- Carries a sliding fork cradle on a lift truck. Two parallel shafts share the job.
- Each shaft sits in two plates, 25 mm thick, whose inner faces are 1,030 mm apart. Their holes are bored to suit it, and flat covers on the outer faces keep it in.
- The cradle hangs on two lined plain bushes per shaft, each 50 mm long, with centres 830 mm apart. They are chosen to suit the shaft, with 0.26 mm of running play.
- Travel: 50 mm to each side, at 40 mm/s.
- Each bush presses with up to 18 kN, across the shaft.
- A bush must not jam on a bent shaft.
- Paper dust, no regular greasing.
- 80 a year.

Stiffness decides the diameter, not strength. Under two loads of 18 kN a 70 mm shaft slopes by about 0.0034 rad at the bushes. Over 50 mm of bush that is 0.17 mm, inside the 0.26 mm of play. A 60 mm shaft would slope nearly twice as much and use up the play, so its bushes would bind at both ends.

Stress is mild. At full travel the worst moment is 16.3 kN × 163 mm = 2.65 kN m, or 79 MPa.

The lined bushes run dry and need a hard, smooth partner, so I use hardened shaft steel, ground to size and left bare. It is sawn to 1,079 mm, 1 mm less than the distance between the covers, so they never clamp it. Both ends have 0.5 mm chamfers to enter the bores. There are no grooves or threads, which would mean cutting into the hard skin.

The model, in FreeCAD:

```python
"""Guide shaft."""

import FreeCAD as App
import Part
from FreeCAD import Vector

LEAD_IN = 0.5
CHEEK_Y = 515
CHEEK_T = 25
SHAFT_D = 70

length = 2 * (CHEEK_Y + CHEEK_T) - 1

shaft = Part.makeCylinder(SHAFT_D / 2, length, Vector(0, 0, -length / 2))
shaft = shaft.makeChamfer(LEAD_IN, [e for e in shaft.Edges if isinstance(e.Curve, Part.Circle)])

result = shaft
Part.show(result)
```
